A touch screen's mounting plate is screwed to each end of a robot's control housing, whose wall is 3 mm nylon. Behind the wall something must hold five 3.5 mm tapping screws, and keep holding when the screen is taken off for service. From the mounting plate's centre the screws lie 65 mm to each side at mid-height, and at 0 and 65 mm to each side 50 mm higher. A cable passes through a 22 mm hole 27 mm forward and 19 mm up. Inside, the wall is flat for 69 mm forward, 71 mm back and 55 mm up; a shelf lies 11 mm below the centre. Fingers press the screen. Each robot has two ends, so 240 a year.

A tapping screw soon wears its thread out in 3 mm of nylon. A steel plate behind the wall takes the thread instead, and one plate for all five screws is quicker to place than five nuts in a narrow housing.

It is 1.5 mm DC01, laser cut and zinc plated, with 2.7 mm holes in which 3.5 mm screws cut their own thread.

The outline, 138 x 60 mm, fills the flat part of the wall up to the rounded corners and stops 6 mm above the shelf. The outer screw holes then still have 2.6 mm of steel beside them.

The plate is bonded to the wall, so it stays in place when the screws are out. Its cable hole is 24 mm, 1 mm wider all round than the wall's, so the cable doesn't touch the steel edge.

The model, in CadQuery:

```python
"""Nut plate. Bonded into each end of the control housing (console), for the screws of the screen's mounting plate (pod).

The origin is the pod's middle; -x points forward and +y up.
"""

import cadquery as cq

POD_X = -85
POD_Z = 946
POD_R = 3
POD_SCREWS = [(i * 65, k * 50) for k in (-1, 0, 1) for i in (-1, 0, 1) if i or k]
POD_PILOT = 2.7
CONSOLE_SCREWS = POD_SCREWS[3:]
NUT_PLATE_L = 138
NUT_PLATE_H = 60
NUT_PLATE_T = 1.5
SCREEN_LEAD, SCREEN_LEAD_D = (-112, 965), 22


plate = (
    cq.Workplane("XY", origin=(0, CONSOLE_SCREWS[-1][1] / 2, 0))
    .box(NUT_PLATE_L, NUT_PLATE_H, NUT_PLATE_T, centered=(True, True, False))
    .edges("|Z")
    .fillet(POD_R)
    .faces(">Z")
    .workplane(origin=(0, 0, 0))
    .pushPoints(CONSOLE_SCREWS)
    .hole(POD_PILOT)
    .pushPoints([(SCREEN_LEAD[0] - POD_X, SCREEN_LEAD[1] - POD_Z)])
    .hole(SCREEN_LEAD_D + 2)
)

result = plate
```
